A geared turntable needs a fixed tube that carries its table bearing and leaves a 62 mm hole for cables, which are pulled over the upper end. Taking the base's mounting plane as zero, the aluminium base offers an 80 mm bore from 10 to 15 mm with a floor at 10 mm, and six M4 screws on a 71 mm circle that reach up to 15.5 mm. The bearing has a 70 mm bore and stands from 19 to 32 mm; its inner ring may be supported out to 78 mm. A nut with an M70 × 1 thread clamps it from above and ends at 37 mm. The table puts 4,000 N sideways at 42 mm, or 2,000 N downwards, on the bearing. Make 800 a year.

Only 4 mm lies between the cable hole and the bearing, so the sleeve is steel, C45, turned from tube and zinc plated. The bearing's seat and the foot's rim are ground after plating, since even 5 µm of zinc would add 0.01 mm to their diameters and spoil the fits. Under the bearing it widens to a foot 9 mm thick, which takes the downward load straight into the base.

The foot is 80.015 mm across, lightly tight in its bore, so a sideways load doesn't rely on screw friction alone. The M4 threads are 6.6 mm deep and their holes end 1.2 mm below the bearing.

The bearing's seat is ground to 69.993 mm, an easy push fit for a ring that stands still, with a relief groove at the ground shoulder. A large chamfer keeps that shoulder to 78 mm. The thread starts at 32.5 mm, after a run-out groove that leaves 3.25 mm of wall. From there the bore flares to 66.5 mm, which makes the cables' bend gentler. Left sharp, the flare's upper edge would be a corner of 117 degrees that could cut a cable pulled over it, so it is rounded to 1 mm. That leaves 0.6 mm of flat beside the thread's chamfer.

CAD program (CadQuery, mm):

```python
"""Bore sleeve. Its foot is shrunk into the housing and held down by the bore screws; the bearing's inner ring stands on the foot."""

import cadquery as cq

BORE = 62
EDGE = 0.3  # broken edges
LEAD = 0.5  # lead-in chamfers
RELIEF_W, RELIEF = 0.8, 0.2  # grooves at ground shoulders
THREADS = {2.5: (0.45, 2.05), 3: (0.5, 2.5), 4: (0.7, 3.3), 5: (0.8, 4.2)}  # size: pitch, tap drill
SCREW = 4  # ISO 4762 M4, class 12.9
RUN_OUT_W, RUN_OUT = 1.5, 0.75  # groove where the M70 thread starts
BORE_SCREWS, BORE_SCREW_PCD, BORE_SCREW_START = 6, 71, 90
CROSS_D = 70
CROSS_W = 13
CROSS_INNER_SHOULDER = 78
SLEEVE_FIT = 0.007  # h5, off the sleeve under the standing ring
Z_CROSS = 19
Z_CROSS_END = Z_CROSS + CROSS_W
Z_SLEEVE, Z_FLARE = 10, 32.5
FOOT_D, FOOT_FIT = 80, 0.015  # lightly tight in the housing, so that a radial load can't shift the mesh
FLARE_D, FLARE_R, Z_SLEEVE_END = 66.5, 1, 37  # the flared mouth, with its rounded edge, eases cables
SLEEVE_THREAD_DEPTH, SLEEVE_DRILL_DEPTH = 6.6, 7.8
Z_SLEEVE_THREAD = Z_CROSS_END + LEAD


def turned(points):
    """A solid turned about Z from a half section through points (radius, z)."""
    return cq.Workplane("XZ").polyline(points).close().revolve(360, (0, 0), (0, 1))


def blind_hole(d, depth, drill, drilled, mouth=EDGE):
    """A tapped hole down from z = 0: chamfered mouth, d to depth, and the flat drilled hole under it."""
    return turned([(0, 0), (d / 2 + mouth, 0), (d / 2, -mouth), (d / 2, -depth), (drill / 2, -depth), (drill / 2, -drilled), (0, -drilled)])


def down(z):
    """A face at z that looks along -Z; its y is the piece's -Y."""
    return cq.Plane(origin=(0, 0, z), xDir=(1, 0, 0), normal=(0, 0, -1))


bore, flare, foot, seat, thread = BORE / 2, FLARE_D / 2, (FOOT_D + FOOT_FIT) / 2, (CROSS_D - SLEEVE_FIT) / 2, CROSS_D / 2
neck, run_out, seat_end = thread - RELIEF, thread - RUN_OUT, Z_SLEEVE_THREAD - RUN_OUT_W
shoulder = (FOOT_D - CROSS_INNER_SHOULDER) / 2

sleeve = turned([
    (bore + EDGE, Z_SLEEVE), (foot - LEAD, Z_SLEEVE), (foot, Z_SLEEVE + LEAD),
    (foot, Z_CROSS - shoulder), (foot - shoulder, Z_CROSS),
    (neck, Z_CROSS), (neck, Z_CROSS + RELIEF_W), (seat, Z_CROSS + RELIEF_W), (seat, seat_end),
    (run_out, seat_end), (run_out, Z_SLEEVE_THREAD), (thread, Z_SLEEVE_THREAD),
    (thread, Z_SLEEVE_END - LEAD), (thread - LEAD, Z_SLEEVE_END),
    (flare, Z_SLEEVE_END), (bore, Z_FLARE), (bore, Z_SLEEVE + EDGE),
])
sleeve = sleeve.faces(">Z").edges(cq.selectors.RadiusNthSelector(0)).fillet(FLARE_R)  # cables are pulled over this edge

screw_hole = blind_hole(SCREW, SLEEVE_THREAD_DEPTH, THREADS[SCREW][1], SLEEVE_DRILL_DEPTH).val()
screw_holes = (
    cq.Workplane(down(Z_SLEEVE))
    .polarArray(BORE_SCREW_PCD / 2, BORE_SCREW_START, 360, BORE_SCREWS)
    .eachpoint(lambda loc: screw_hole.moved(loc), useLocalCoordinates=True)
)

result = sleeve.cut(screw_holes)
```
